Each wing of a robot bird is worked by a gear that is also its crank. Take the gear's axis and mid-plane as datum.

It turns without grease on a fixed brass journal, 6.0 mm in diameter and 6.0 mm long, between a 9 mm flange behind and a 9 mm washer in front. A pinion with 8 teeth, module 1, 20° pressure angle, profile shift +0.4 and tip diameter 10.4 mm drives it from 32 mm away, at a ratio of 7:1. An M4 crank pin passes through at 16 mm radius. The link on that pin runs 11 mm in front of the mid-plane.

Normal running is 27 rpm with hardly any load. When a child holds the wing, the drive torque reaches 0.64 N m and the link pushes with 40 N at mid-stroke. Pupils watch this part work, so it should look good from the front. Yearly need: 20,000.

Acetal runs dry on brass and moulds accurate teeth, and 20,000 a year pays for the mould. The ratio sets 56 teeth, shifted −0.4 to suit the pinion, with a 57 mm tip diameter.

The gear is 5.8 mm wide, which leaves 0.2 mm of end play on the journal. The bore is 6.15 mm. A stalled tooth carries 0.64/0.028 = 23 N, about 10 MPa at its root. The link's offset tilts the gear with 40 × 11 = 440 N mm. On a bore 5.8 mm long that gives about 13 MPa at the edges, so the hub keeps the full width.

Between hub and rim the web is only 2 mm thick and lies in the middle, sunk 1.9 mm from each face. This evens the walls and helps the gear cool flat. Four hexagonal bosses at 16 mm radius carry the crank holes, so any of them can take the pin. Four petals and eight rim dents decorate the front. The petals are cored from behind to avoid thick spots.

The part in build123d (millimetres):

```python
"""Crank gear. The front face is z = 0, the crank hole lies on +x."""

from math import acos, cos, degrees, hypot, pi, radians, sin, tan
from build123d import *

GRID = 8
HOLE = 4.2  # passes M4
MODULE = 1
PRESSURE_ANGLE = 20
SHIFT = 0.4  # added to the pinion, taken from the gear
BACKLASH = 0.16
GEAR_TEETH = 56
GEAR_D = 57
GEAR_W = 5.8
GEAR_WEB = 2
RIM_SLOPE, ROSE_SLOPE = 20, 8  # the walls of the front pocket
BUSH_D = 6
GEAR_BORE = BUSH_D + 0.15  # running play for acetal
RIM_R, DENT_R, DENTS = 24.3, 22, 8
DENT_TIP, DENT_ROOT, DENT_H = 2.8, 7.4, 3
PIP_D, PIP_H, PIP_R = 1.6, 0.3, 18.2
ROSE_R = 11.2
PETAL = [(11, 2.6), (16.5, 4.4), (21.6, 1.7)]  # radius and half width
BOSS_AF = 7.6
SMALL_HOLE_D, SMALL_HOLE_R = 3, 6.4
CRANK = 2 * GRID
GEAR_DEDENDUM = 1.25


def polar(r, angle):
    return r * cos(radians(angle)), r * sin(radians(angle))


ON_BASE = (Align.CENTER, Align.CENTER, Align.MIN)
SIDES = (-1, 1)


def teeth(count, shift, tip_d, dedendum):
    """An involute outline with a tooth on +x."""
    pitch_r, alpha = MODULE * count / 2, radians(PRESSURE_ANGLE)
    base_r, root_r = pitch_r * cos(alpha), pitch_r + (shift - dedendum) * MODULE
    thick = MODULE * (pi / 2 + 2 * shift * tan(alpha)) - BACKLASH / 2

    def half_angle(r):
        roll = acos(min(base_r / r, 1))
        return degrees(thick / (2 * pitch_r) + tan(alpha) - alpha - tan(roll) + roll)

    start = max(base_r, root_r)
    radii = [start + (tip_d / 2 - start) * f for f in (0, 0.45, 1)]
    with BuildSketch() as outline:
        with BuildLine():
            for k in range(count):
                at, step = k * 360 / count, 360 / count
                for s in SIDES:
                    ThreePointArc(*[polar(r, at + s * half_angle(r)) for r in radii])
                    if root_r < start:
                        Line(polar(root_r, at + s * half_angle(start)), polar(start, at + s * half_angle(start)))
                ThreePointArc(*[polar(tip_d / 2, at + s * half_angle(tip_d / 2)) for s in (-1, 0, 1)])
                ThreePointArc(*[polar(root_r, at + a) for a in (half_angle(start), step / 2, step - half_angle(start))])
        make_face()
    return outline.sketch


def rim_inside():
    """One dent points into each gap between a petal and a boss."""
    with BuildSketch() as pocket:
        Circle(RIM_R)
        with PolarLocations(DENT_R, DENTS, start_angle=180 / DENTS):
            Polygon((0, -DENT_TIP / 2), (DENT_H, -DENT_ROOT / 2), (DENT_H, DENT_ROOT / 2), (0, DENT_TIP / 2), align=None, mode=Mode.SUBTRACT)
    return pocket.sketch


def rosette(petals):
    """The hub with its four bosses, and on the front its four petals."""
    with BuildSketch() as rose:
        Circle(ROSE_R)
        with PolarLocations(CRANK, 4):
            RegularPolygon(BOSS_AF / 2, 6, major_radius=False, rotation=0)
            Rectangle(CRANK - GRID, BOSS_AF, align=(Align.MAX, Align.CENTER))
        with PolarLocations(hypot(GRID, GRID), 4, start_angle=45):
            Circle(HOLE / 2 + 1.2)
        if petals:
            with PolarLocations(0, 4, start_angle=45):
                Polygon(*[(r, -w) for r, w in PETAL], *PETAL[::-1], align=None)
    return rose.sketch


def back_pocket():
    with BuildSketch() as pocket:
        Circle(RIM_R)
        add(rosette(False), mode=Mode.SUBTRACT)
    return pocket.sketch


sink = (GEAR_W - GEAR_WEB) / 2
with BuildPart() as part:
    extrude(teeth(GEAR_TEETH, -SHIFT, GEAR_D, GEAR_DEDENDUM), amount=-GEAR_W)
    extrude(rim_inside(), amount=-sink, taper=RIM_SLOPE, mode=Mode.SUBTRACT)
    extrude(rosette(True), amount=-sink, taper=-ROSE_SLOPE)
    extrude(Pos(0, 0, -GEAR_W) * back_pocket(), amount=sink, dir=(0, 0, 1), mode=Mode.SUBTRACT)
    with BuildSketch(Plane.XY.offset(sink - GEAR_W)):  # the petals are cored from behind
        with PolarLocations(PETAL[1][0], 4, start_angle=45):
            Polygon((-1.4, -2), (0, -2.5), (3.2, -0.8), (3.2, 0.8), (0, 2.5), (-1.4, 2), align=None)
    extrude(amount=sink, mode=Mode.SUBTRACT)
    Hole(GEAR_BORE / 2)
    for r, start, d in ((GRID, 0, HOLE), (CRANK, 0, HOLE), (hypot(GRID, GRID), 45, HOLE), (SMALL_HOLE_R, 45, SMALL_HOLE_D)):
        with PolarLocations(r, 4, start_angle=start):
            Hole(d / 2)
    with Locations((0, 0, -sink)):  # a pip on the web before every second dent
        with PolarLocations(PIP_R, DENTS // 2, start_angle=-180 / DENTS):
            Cylinder(PIP_D / 2, PIP_H, align=ON_BASE)

result = part.part
```
